This plate ties a wafer rest to its edge sensor. Origin: rest centre, underside; top at z 8 mm.

- Posts, 8 mm spigots 1.8 high, M4: (69,-85.5), (69,125), (-58,125).
- Rest pins, 2 mm stems: x ±50, y -50/0/50.
- A 48 mm chuck sinks flush; its centre slides y -12.5 to 17.5.
- At (0,90), a 22 mm light beam crosses a flush 10 x 30 x 1 filter to a line sensor below, 11 x 42, 4.2 high.
- Sensor board: M3 at x -14/48, y 67/113; leads under 3 high, x 14 to 48, y 73 to 107.
- Side plates at x -68.5/79.5: M3 at y -60/10/80, 3 mm pins at -45/65.
- Rear column, y 141: M4 at x ±14/±40, pins ±27.
- End covers, y -96/145: central M4.
- Lamp plug, 9 mm: (28,131). Earth M3: (-15,125).

Clean air; 300 yearly.

Pins and sensor must keep their places to each other, so both go into one milled 6061 plate, 148 x 241 x 8 mm.

The chuck's opening is 51 x 80.5 mm with 20 mm corners. That leaves 1.5 mm at the sides and 1 mm at the front end of travel, and keeps the hole under the wafer small.

Light passes a slot of 4 x 26 mm, longer than the beam. The filter's seat is 1 mm deep from above and the sensor's pocket 5 mm from below, so 2 mm of metal remains between them and the sensor has 0.8 mm of air. A second pocket, 3 mm deep, clears the board's leads. Both pockets have 3.5 mm corners for an ordinary cutter.

Post screws sink 4 mm, which puts their heads flush with the top. With the 2 mm spigot seats below, a 2 mm web carries each clamp. Board threads stay blind, so no chips or light come through.

CAD program (CadQuery, mm):

```python
"""Top plate."""

import cadquery as cq

SIDES = (-1, 1)
PITCH = {2.5: 0.45, 3: 0.5, 4: 0.7, 5: 0.8, 6: 1}
CLEARANCE = {2.5: 2.9, 3: 3.4, 4: 4.5, 5: 5.5}
COUNTERBORE = {2.5: 5, 3: 6, 4: 8, 5: 10}
THREAD_DEPTH = {2.5: 6.5, 3: 8, 4: 10}  # of blind holes
DOWEL_D = 3
DOWEL_L = 10
PRESS_FIT = 0.02
DOWEL_PRESS_D = DOWEL_D - PRESS_FIT
EDGE_BREAK = 0.3
CORNER_R = 3.5
SEAT_PLAY = 0.2
FRAME_X, FRAME_Y = 5.5, 24.5  # middle of base, top plate and covers
LONG_POSTS = [(69, -85.5), (69, 125), (-58, 125)]
LONG_SPIGOT_D = 8
SPIGOT_SEAT = 2
EARTH_AT = (-15, 125)  # a screw in the base and one under the top plate take the table's earth lead
TABLE_T = 8
TOP_W, TOP_L, TOP_SINK = 148, 241, 4
TOP_REAR = FRAME_Y + TOP_L / 2
OPENING_W, OPENING_Y, OPENING_R = 51, (-37.5, 43), 20
WING_SCREWS_Y = (-60, 10, 80)
WING_DOWELS_Y = (-45, 65)
REST_PINS = [(side * 50, y) for side in SIDES for y in (-50, 0, 50)]
PIN_HOLE = 2
COVER_THREAD = 4
BEAM_Y = 90
COLUMN_T = 8
COLUMN_Y, COLUMN_SCREWS_X, COLUMN_DOWEL_X = TOP_REAR - COLUMN_T / 2, (-40, -14, 14, 40), 27
LAMP_WIRE_HOLE, LAMP_WIRE_HOLE_D = (28, 131), 9
FILTER, FILTER_SEAT_R, WINDOW, SENSOR_POCKET = (10, 30, 1), 2, (4, 26), (16, 48, 5)
LEAD_POCKET, LEAD_POCKET_X = (38, 38, 3), 31
SENSOR_BOARD_SCREWS, SENSOR_BOARD_THREAD_DEPTH = [(x, BEAM_Y + side * 23) for x in (-14, 48) for side in SIDES], 5.2


def rounded_block(width, length, height, r):
    """A block on the floor with rounded upright edges."""
    return cq.Workplane("XY").box(width, length, height, centered=(True, True, False)).edges("|Z").fillet(r)


def drilled(piece, face, points, d, depth):
    """Blind holes from a workplane whose normal points into the piece."""
    return piece.copyWorkplane(face).pushPoints(points).circle(d / 2).cutBlind(depth)


def tapped(piece, face, points, m, depth=None):
    """Blind threads, with the tap drill running on for two pitches."""
    depth = depth or THREAD_DEPTH[m]
    piece = drilled(piece, face, points, m - PITCH[m], depth + 2 * PITCH[m])
    return drilled(piece, face, points, m, depth)


COLUMN_DOWELS = [(side * COLUMN_DOWEL_X, COLUMN_Y) for side in SIDES]

bottom = cq.Workplane("XY")
top = cq.Workplane("XY", origin=(0, 0, TABLE_T))

plate = (
    cq.Workplane("XY")
    .box(TOP_W, TOP_L, TABLE_T, centered=(True, True, False))
    .translate((FRAME_X, FRAME_Y, 0))
    .faces("|Z")
    .edges()
    .chamfer(EDGE_BREAK)
)

# the chuck's opening and the beam's window
opening = rounded_block(OPENING_W, OPENING_Y[1] - OPENING_Y[0], TABLE_T, OPENING_R)
window = cq.Workplane("XY").center(0, BEAM_Y).slot2D(WINDOW[1], WINDOW[0], 90).extrude(TABLE_T)
plate = plate.cut(opening.translate((0, sum(OPENING_Y) / 2, 0))).cut(window)

# the filter's seat
filter_seat = rounded_block(FILTER[0] + SEAT_PLAY, FILTER[1] + 2 * FILTER_SEAT_R, FILTER[2], FILTER_SEAT_R)
plate = plate.cut(filter_seat.translate((0, BEAM_Y, TABLE_T - FILTER[2])))

# room for the line sensor
plate = plate.cut(rounded_block(*SENSOR_POCKET, CORNER_R).translate((0, BEAM_Y, 0)))

# and for its board's vias and clipped leads
plate = plate.cut(rounded_block(*LEAD_POCKET, CORNER_R).translate((LEAD_POCKET_X, BEAM_Y, 0)))

plate = plate.copyWorkplane(top).pushPoints(LONG_POSTS).cboreHole(CLEARANCE[4], COUNTERBORE[4], TOP_SINK)
plate = drilled(plate, bottom, LONG_POSTS, LONG_SPIGOT_D, SPIGOT_SEAT)  # H7
plate = (
    plate.copyWorkplane(top)
    .pushPoints(REST_PINS)
    .hole(PIN_HOLE)  # H7
    .pushPoints([(x, COLUMN_Y) for x in COLUMN_SCREWS_X])
    .hole(CLEARANCE[4])
    .pushPoints(COLUMN_DOWELS)
    .hole(DOWEL_PRESS_D)
    .pushPoints([LAMP_WIRE_HOLE])
    .hole(LAMP_WIRE_HOLE_D)
)
plate = tapped(plate, bottom, [*SENSOR_BOARD_SCREWS, EARTH_AT], 3, SENSOR_BOARD_THREAD_DEPTH)

for side in SIDES:
    flank = cq.Workplane(
        cq.Plane(origin=(FRAME_X + side * TOP_W / 2, 0, TABLE_T / 2), xDir=(0, 1, 0), normal=(-side, 0, 0))
    )
    plate = tapped(plate, flank, [(y, 0) for y in WING_SCREWS_Y], 3)
    plate = drilled(plate, flank, [(y, 0) for y in WING_DOWELS_Y], DOWEL_PRESS_D, DOWEL_L / 2)
    end = cq.Workplane(
        cq.Plane(origin=(FRAME_X, FRAME_Y + side * TOP_L / 2, TABLE_T / 2), xDir=(1, 0, 0), normal=(0, -side, 0))
    )
    plate = tapped(plate, end, [(0, 0)], COVER_THREAD)

result = plate
```
